The encoder chamber of a servo motor is open at the rear, and a cover must close it to IP65. It comes off whenever the encoder is changed. Measure z outward from the chamber's rim; x and y from the shaft axis, y up.

- Rim outline: sides bulging to radius 70.6 mm, with flats at x ±68.6 from y -17 down to the low corners, flat top at 67.5 mm, flat underside at y -68.1, recessed corners. Its inner walls lie at x ±65.8, y 62.7 and y -63.3.
- Four M4 x 12 screws at (±38.5, ±56.5), threads 8.5 mm deep.
- Two blind holes, 7 mm across and 28 mm deep, at (±60.5, -29), free for locating.
- Four wells for the heads of tie bolts, 8 mm across, open in the rim at (±56.5, ±38.5). The gasket must close them too.
- Rubber gasket 2 mm thick, to be squeezed by a quarter and no more.
- The encoder, 36 mm across, stands out to z 7.3.
- The cover ends below z 20 and must fit one way only.
- 6,000 a year, with as little work after forming as possible.

I design this cover to be used straight from the die, in A380, with nothing but blue paint after casting. That means every hole and face must work with its draft.

The outer rim, 1.2 mm wide, bears on the chamber and surrounds a recess 1.5 mm deep. The 2 mm gasket lies in the recess, so metal contact sets its squeeze at a quarter however hard the screws are pulled. It also closes the tie-bolt wells: the cover's hollow over each is only 6 mm across, so the cover presses the gasket all round the 8 mm mouth, on a land at least 2 mm wide.

Four ribs end in lugs that reach 3 mm into the chamber, about 0.2 mm inside its walls, and centre the cover. Two tapered pegs enter the low blind holes; turned round, they would meet the rim, so the cover seats one way only.

The back is 13.5 mm high with a 3 mm wall, which leaves about 3 mm over the encoder, and falls to 6.5 mm at the sides. The screw heads sit in wells on seats 5 mm above the rim, so 7 mm of each screw is in its thread.

The model, in CadQuery:

```python
"""Rear cover. Used as cast. Its rim bears on the rear shield and limits the gasket's squeeze; four ribs end in lugs that centre it."""

from math import atan2, copysign, cos, radians, sin, tan
import cadquery as cq

COVER_AT = 204
REAR_AT = 217.5
BULGE_R = 70
SIDE_SLOPE = 11
NOTCH, NOTCH_R = 46, 7  # the corners are recessed for the mounting bolts
LOBE_R = 3
TOP, TOP_HALF, TOP_SHOULDER = 67.5, 36, 60.5
TIE_PLACES = [(sx * 56.5, sy * 38.5) for sx in (1, -1) for sy in (1, -1)]
LOBE_PLACES = [(y, x) for x, y in TIE_PLACES]  # cover screws
REGISTER_L = 7
DRAFT, CORE_DRAFT = 1.5, 3
FLANGE_W = 138
SHIELD_GROWTH = 0.6
PAD_X = 68
SHIELD_WALL = 4.8
TIE_BOSS_R = 6.5
COVER_BOSS_R = 5.5
HEAD_ROOM = 8
POCKET_D = 7
BAY_PLACES = [(60.5, -29), (-60.5, -29)]
COVER_WALL = 3
COVER_SEAT = 5
COVER_RIM = 1.2
GASKET_GAP = 1.5
COVER_H, COVER_EDGE = REAR_AT - COVER_AT, 6.5
LUG_L, LUG_PLAY, KEYING_D, KEYING_L = 3, 0.15, 7.5, 5  # lugs centre the cover; two pegs in the bays let it seat one way only
ENCODER_D = 36
THREADS = {2.5: (0.45, 2.05, 2.9), 3: (0.5, 2.5, 3.4), 4: (0.7, 3.3, 4.5)}


def slope(angle):
    return tan(radians(angle))


def figure(corners, z=0, inset=0):
    """A closed level wire through corners (x, y) or (x, y, radius), given clockwise, with its sides moved in by inset."""
    points = [cq.Vector(c[0], c[1], z) for c in corners]
    bends = []
    for k, corner in enumerate(corners):
        way_in = (points[k] - points[k - 1]).normalized()
        way_out = (points[(k + 1) % len(points)] - points[k]).normalized()
        inward = cq.Vector(way_in.y, -way_in.x, 0)
        turn = atan2(way_out.dot(inward), way_out.dot(way_in))
        tip = points[k] + inward * inset - way_in * (inset * tan(turn / 2))
        if len(corner) == 2:
            bends.append((tip,))
            continue
        r = copysign(corner[2], turn) - inset  # negative in a hollow corner
        setback = r * tan(turn / 2)
        start, end = tip - way_in * setback, tip + way_out * setback
        centre = start + inward * r
        bends.append((start, centre + (tip - centre).normalized() * abs(r), end))
    edges = []
    for k, bend in enumerate(bends):
        edges.append(cq.Edge.makeLine(bends[k - 1][-1], bend[0]))
        if len(bend) == 3:
            edges.append(cq.Edge.makeThreePointArc(*bend))
    return cq.Wire.assembleEdges(edges)


def drafted(corners, height, angle):
    """A level figure drawn up by height, narrowing by the draft angle."""
    return cq.Workplane(obj=cq.Solid.makeLoft([figure(corners), figure(corners, height, height * slope(angle))], True))


def core_pins(places, d, start, end, angle):
    """Cast holes or bosses: d across at z = start, narrowing toward z = end."""
    pin = (
        cq.Workplane("XZ")
        .polyline([(0, start), (d / 2, start), (d / 2 - abs(end - start) * slope(angle), end), (0, end)])
        .close()
        .revolve(360, (0, 0, 0), (0, 1, 0))
        .val()
    )
    return cq.Workplane("XY").pushPoints(places).eachpoint(lambda at: pin.moved(at))


def side_x(y, grow=0):
    """Where the sloping side of the body lies at height y."""
    return (BULGE_R + grow - abs(y) * sin(radians(SIDE_SLOPE))) / cos(radians(SIDE_SLOPE))


def side_y(x, grow=0):
    return (BULGE_R + grow - x * cos(radians(SIDE_SLOPE))) / sin(radians(SIDE_SLOPE))


def body_corners(grow=0, top=TOP):
    """The body's section: bulging sides with a flat low down, recessed corners, a flat top and a flat underside."""
    notch, lobe = NOTCH + grow, side_x(NOTCH + grow, grow)
    low_side = [(PAD_X + grow, -side_y(PAD_X + grow, grow), NOTCH_R), (PAD_X + grow, -notch, LOBE_R)]
    half = [(TOP_HALF + grow, top, LOBE_R), (notch, TOP_SHOULDER + grow, LOBE_R), (notch, notch, NOTCH_R), (lobe, notch, LOBE_R), (side_x(0, grow), 0, BULGE_R + grow),
            *low_side, (notch, -notch, NOTCH_R), (notch, -lobe, LOBE_R), (side_y(TOP + grow, grow), -TOP - grow, NOTCH_R)]
    return half + [(-x, y, r) for x, y, r in reversed(half)]


def encoder_room():
    """The room in the cover: an even wall, with a boss round each screw"""
    grow, corner = SHIELD_GROWTH - SHIELD_WALL, 2 * NOTCH - 2
    top, bottom, side = TOP - SHIELD_WALL, TOP + grow, (side_x(0, grow) - corner * slope(SIDE_SLOPE)) / (1 - slope(SIDE_SLOPE))
    bay = [(TOP_HALF - 2, top), LOBE_PLACES[0], (LOBE_PLACES[0][0], corner - LOBE_PLACES[0][0])]
    half = [*bay, (side, corner - side), (side_x(0, grow), 0, BULGE_R + grow), (side, side - corner), (corner - side, -side), (side_y(bottom, grow), -bottom, NOTCH_R)]
    room = drafted(half + [(-c[0], *c[1:]) for c in reversed(half)], COVER_H, CORE_DRAFT)
    for places, r in ((TIE_PLACES, TIE_BOSS_R), (LOBE_PLACES, COVER_BOSS_R)):
        room = room.cut(core_pins(places, 2 * r, 0, COVER_H, -CORE_DRAFT))  # the bosses widen upward
    return room


def crown(sunk=0):
    """The cover's back seen from above: flat between the recessed corners, falling to both sides."""
    edge = COVER_EDGE - (COVER_H - COVER_EDGE) * 2 / (BULGE_R - NOTCH)
    half = [(BULGE_R + 2, -REGISTER_L), (BULGE_R + 2, edge - sunk), (NOTCH + 2, COVER_H - sunk)]
    return (
        cq.Workplane("XZ")
        .polyline(half + [(-x, z) for x, z in reversed(half)])
        .close()
        .extrude(FLANGE_W, both=True)
        .edges("|Y and >Z")
        .fillet(10)
    )


def cover_rib(wall):
    """Along x, with a lug that reaches into the rear shield beside its wall"""
    lug = wall - LUG_PLAY
    foot = 1.8 - (COVER_H + LUG_L) * slope(2)
    side_view = (
        cq.Workplane("XZ")
        .polyline([(ENCODER_D / 2 + 6, COVER_H), (ENCODER_D / 2 + 7, 6), (lug - 4, 3), (lug - 3.5, -LUG_L), (lug - 0.6, -LUG_L), (lug - 0.1, -1), (lug + 0.05, GASKET_GAP + 1),
                   (lug + 2.5, GASKET_GAP + 1.5), (lug + 2.5, COVER_H)])
        .close()
        .extrude(2, both=True)
    )
    return (
        cq.Workplane("YZ")
        .polyline([(-1.8, COVER_H), (-foot, -LUG_L), (foot, -LUG_L), (1.8, COVER_H)])
        .close()
        .extrude(FLANGE_W)
        .intersect(side_view)
    )


side, bottom = BULGE_R + SHIELD_GROWTH - SHIELD_WALL, TOP + SHIELD_GROWTH - SHIELD_WALL

room = (
    encoder_room()
    .union(core_pins(TIE_PLACES, POCKET_D - 1, 0, COVER_H, CORE_DRAFT))
    .intersect(crown(COVER_WALL))
)

ribs = cover_rib(side)
for k, wall in enumerate((TOP - SHIELD_WALL, side, bottom), 1):
    ribs = ribs.union(cover_rib(wall).rotate((0, 0, 0), (0, 0, 1), 90 * k))
ribs = (
    ribs.union(core_pins(BAY_PLACES, KEYING_D, COVER_H, -KEYING_L, CORE_DRAFT))
    .intersect(crown(COVER_WALL / 2))
)

gasket = drafted(body_corners(SHIELD_GROWTH - COVER_RIM, TOP - COVER_RIM), GASKET_GAP, CORE_DRAFT)

cover = (
    drafted(body_corners(SHIELD_GROWTH), COVER_H, DRAFT)
    .intersect(crown())
    .cut(gasket)
    .cut(room)
    .union(ribs)
    # sunk screw heads
    .cut(core_pins(LOBE_PLACES, HEAD_ROOM + 0.5, COVER_H, COVER_SEAT, CORE_DRAFT))
    .cut(core_pins(LOBE_PLACES, THREADS[4][2] + 0.6, COVER_SEAT, 0, CORE_DRAFT + 1))
)

result = cover
```
